- Closes the service opening in the sloping rear of a robot's torso. Technicians remove it often.
- Datum: the middle of the face's lower edge; y runs up the slope.
- The opening reaches from y = 37 to 177, 244 mm wide below and 174 mm above, in a flat plastic wall.
- A frame behind the wall has M4 threads at (0, 187), (±90, 187), (±114, 107), (0, 27) and (±128, 27).
- A foam strip inside the opening's edge is squeezed by 1.4 mm when the hatch lies on the wall. It pushes back with about 0.1 N per mm of length.
- The flat face ends 207 mm up.
- Rain and sun, IP54.
- 100 a year.

The face is flat, so a flat sheet does the job: laser cut from 5052 aluminium, with no tool and no bends. It doesn't creep under the seal's steady push, as a thin plastic lid would in the sun.

Its outline follows the opening 20 mm outside it, from y = 17 to 197, 294 mm wide below and 204 mm above. That rim has room for the screws outside the seal.

Thickness is set by the longest gap between screws, 128 mm along the foot. Counting only the 20 mm rim as a beam clamped at the screws, 1.5 mm sheet bows by about 0.2 mm. Most of the 1.4 mm squeeze remains.

The eight holes are 4.5 mm, so the hatch goes back on without exact aiming. Corners are rounded to 9 mm for the hands that hold it. It is painted to match the torso.

The model, in CadQuery:

```python
"""Hatch."""

import cadquery as cq

CLEAR = {3: 3.4, 4: 4.5, 5: 5.5, 6: 6.6, 8: 9}  # clearance holes
HATCH_FROM = 17
HATCH_TO = 197
HATCH_HALF = (147, 102)
HATCH_T = 1.5
HATCH_SCREWS = [(-90, 187), (0, 187), (90, 187), (-114, 107), (114, 107), (-128, 27), (0, 27), (128, 27)]

low, high = HATCH_HALF

hatch = (
    cq.Workplane("XY")
    .polyline([(-low, HATCH_FROM), (low, HATCH_FROM), (high, HATCH_TO), (-high, HATCH_TO)])
    .close()
    .extrude(HATCH_T)
    .edges("|Z")
    .fillet(9)
    .faces(">Z")
    .workplane(origin=(0, 0, 0))
    .pushPoints(HATCH_SCREWS)
    .hole(CLEAR[4])
)

result = hatch
```
